- Carriage that an air cylinder pushes 30 mm to drive a wafer lift's cam.
- Datum: on the tops of its two guide blocks, midway between them over the rail; x along the rail, y back, z up.
- Blocks: centres x ±15; M3 holes, 3 mm deep, at ±5 along and ±7.5 across.
- Cam: 59 x 8 mm foot at z 6 on the rail's line, M3 threads in its underside at x ±26.
- Push rod: axis y 17.5, z 7; a 10 mm shoulder at x -30, then an M5 stud 13 mm long for a washer and nut.
- Sensor flag: foot x -9 to 29 at z 12; M2.5 screws at x -4 and 24, y 16.
- Fixed stops, 6 mm tips at y 0, z 3, stand 90 mm apart.
- Load: 90 N from the rod, up to 240 N down from the cam.
- Room: sensor boards begin at y 29.5.
- Cleanroom, 60 a year.

Stops 90 mm apart and a 30 mm stroke make the table 60 mm long. It is 6 mm thick, so its ends meet the whole of the 6 mm stop tips. It is milled from 6061, with the rod's lug and the flag's pad in one piece.

Two sets of screws share the plate. The cam's M3 heads are sunk from below, since they lie over the guide blocks. The blocks' heads are sunk from above, beside the cam, and stay reachable once it is on.

The rod pushes 17.5 mm beside the rail. That turns the table with 90 x 17.5 = 1575 N mm, which the blocks, 30 mm apart, take with 53 N each. The lug is 6 mm thick and sees about 90 x 6 / 36 = 15 MPa in bending. Its 6 mm hole leaves the M5 stud room to find its line.

Behind the lug is a 15 mm gap. The stud fills 7 mm, and 8 mm is left to start a 4.7 mm nut. A 1.5 mm web stays under it.

CAD program (CadQuery, mm):

```python
"""Cam table."""

import math
import cadquery as cq

BOTH = (-1, 1)
PITCH = {2.5: 0.45}
CLEARANCE = {3: 3.4}
COUNTERBORE = {3: 6}
GUIDE_H = 10
BLOCK_GRIP = 2.5
BLOCK_HOLES = [(5 * i, 7.5 * j) for i in BOTH for j in BOTH]
FLAG_T = 1

PAD_Z = 32
CAM_STROKE = 30
SOLE_AT = cq.Vector(44, 32.5, PAD_Z)
SOLE_T = 8
LUG_T = 6
TABLE_AT = SOLE_AT + cq.Vector(-CAM_STROKE / 2, 0, SOLE_T + GUIDE_H)
TABLE_L, TABLE_W, TABLE_T, TABLE_PAD_H = 60, 23, 6, 12
TABLE_BACK, TABLE_WEB = 24.5, 1.5  # the web lies under the push rod's nut
CAM_GRIP = 2.8
CAM_FLAG_AT = TABLE_AT + cq.Vector(10, 12, TABLE_PAD_H)
CAM_FLAG_L = 38
CAM_FLAG_M, CAM_FLAG_SCREW_L = 2.5, 6
CYLINDER_AT = cq.Vector(-84, 50, 57)
PUSH_M = 5


def block(xs, ys, zs):
    return cq.Workplane("XY", origin=(xs[0], ys[0], zs[0])).box(
        xs[1] - xs[0], ys[1] - ys[0], zs[1] - zs[0], centered=False
    )


def tapped_hole(m, depth):
    """A blind tapped hole with its drill point, down from the origin."""
    d = m - PITCH[m]
    bottom = -depth - 2 * PITCH[m]
    return (
        cq.Workplane("XZ")
        .polyline([(0, 0), (m / 2, 0), (m / 2, -depth), (d / 2, -depth), (d / 2, bottom), (0, bottom - 0.3 * d)])
        .close()
        .revolve(360, (0, 0), (0, 1))
    )


eye, flag = CYLINDER_AT - TABLE_AT, CAM_FLAG_AT - TABLE_AT
gap = LUG_T - TABLE_L / 2, flag.x - CAM_FLAG_L / 2

table = block((-TABLE_L / 2, TABLE_L / 2), (-TABLE_W / 2, TABLE_W / 2), (0, TABLE_T))
table = table.union(block((-TABLE_L / 2, TABLE_L / 2), (TABLE_W / 2, TABLE_BACK), (0, TABLE_PAD_H)))
table = table.cut(block(gap, (TABLE_W / 2, TABLE_BACK), (TABLE_T, TABLE_PAD_H)))
table = table.cut(
    block(gap, (TABLE_W / 2, TABLE_BACK + 3), (TABLE_WEB, TABLE_T)).edges("|Z and <Y").fillet(1.3)
)
table = table.cut(
    cq.Workplane("YZ", origin=(-TABLE_L / 2, eye.y, eye.z)).circle((PUSH_M + 1) / 2).extrude(LUG_T)
)

# Block screws, heads up
table = (
    table.copyWorkplane(cq.Workplane("XY", origin=(0, 0, TABLE_T)))
    .pushPoints([(15 * s + x, y) for s in BOTH for x, y in BLOCK_HOLES])
    .cboreHole(CLEARANCE[3], COUNTERBORE[3], TABLE_T - BLOCK_GRIP)
)

# Cam screws, heads down
table = (
    table.faces("<Z")
    .workplane(origin=(0, 0, 0))
    .pushPoints([(26 * s, 0) for s in BOTH])
    .cboreHole(CLEARANCE[3], COUNTERBORE[3], TABLE_T - CAM_GRIP)
)

# Flag screws
flag_depth = math.ceil(2 * (CAM_FLAG_SCREW_L - FLAG_T + 1.5 * PITCH[CAM_FLAG_M])) / 2
flag_hole = tapped_hole(CAM_FLAG_M, flag_depth)
for s in BOTH:
    table = table.cut(flag_hole.translate((flag.x + 14 * s, flag.y + 4, flag.z)))

result = table
```
